The power key of a tape library sits behind a bowed plastic front and works a small switch on a circuit board. Heights are from the board's front face, on the switch's axis.

- Switch: body 6 x 6 mm, 3.5 high; tip at 5.0 mm; 3.5 N over a travel of 0.25 mm.
- Front: round hole of 12.5 mm. Its outer face is at 11.5 mm on the axis. Its inner face is at 8.7 mm where it is lowest, 7 mm to one side.
- The key must be easy to feel, must not rattle far, and must not fall out or press the switch by itself.
- It goes in from behind, before the board.
- Finger use in a dry room; flame class V-0.
- 2,000 pieces a year.

Between the front's inner face and the switch there is room for a captive cap, so the key needs no clip or spring of its own; the switch returns it. It is moulded in PC-ABS V0.

The cap is 12 mm across in the 12.5 mm hole and stands 1 mm proud on its axis, where a finger finds it. A flange of 14 mm, 1.2 mm thick, lies behind the front and keeps the key in.

A central stem ends at 5.4 mm, which leaves 0.4 mm to the switch's tip. The key therefore doesn't rest on the switch, and its whole travel is 0.65 mm. The stem is 1.8 mm thick at its end: 3.5 N on 2.5 mm² is 1.4 MPa.

Underneath, the cap is hollow up to a roof 2 mm thick, which keeps sink on the visible face small. The stem is 2 mm thick where it meets the roof, more than the usual 60% of the wall, so a faint sink can still show in the middle; a fine matt texture on the top hides it. The outside tapers by 0.1 mm for release, and its top edge is bevelled. The gate sits on the hidden flange.

The part in FreeCAD (millimetres):

```python
"""Button."""

import FreeCAD as App
import Part
from FreeCAD import Vector
from math import sqrt

HALF = 221
WALL = 2.5
BOW = (22, 38)
BUTTON_X = 67
BUTTON_D = 12
KEY_PLAY = 0.4
PANEL_FACE = 25


def turned(*profile):
    """A solid of revolution about z, from its (diameter, z) corners."""
    points = [Vector(d / 2, 0, z) for d, z in profile]
    face = Part.Face(Part.makePolygon(points + points[:1]))
    return face.revolve(Vector(0, 0, 0), Vector(0, 0, 1), 360)


def radius(curve):
    rise = curve[1] - curve[0]
    return (HALF ** 2 + rise ** 2) / (2 * rise)


def stands(curve, x):
    return curve[1] - radius(curve) + sqrt(radius(curve) ** 2 - x * x)


BUTTON_SEAT, BUTTON_FLANGE = stands(BOW, BUTTON_X + 7) - WALL - PANEL_FACE, 1.2

top, seat, back = stands(BOW, BUTTON_X) + 1 - PANEL_FACE, BUTTON_SEAT, BUTTON_SEAT - BUTTON_FLANGE

result = turned(
    (0, 5 + KEY_PLAY),
    (1.8, 5 + KEY_PLAY),
    (2, top - 2),
    (BUTTON_D - 3.2, top - 2),
    (BUTTON_D - 3, back),
    (BUTTON_D + 2, back),
    (BUTTON_D + 2, seat),
    (BUTTON_D, seat),
    (BUTTON_D - 0.1, top - 0.6),
    (BUTTON_D - 1.2, top),
    (0, top),
)
Part.show(result)
```
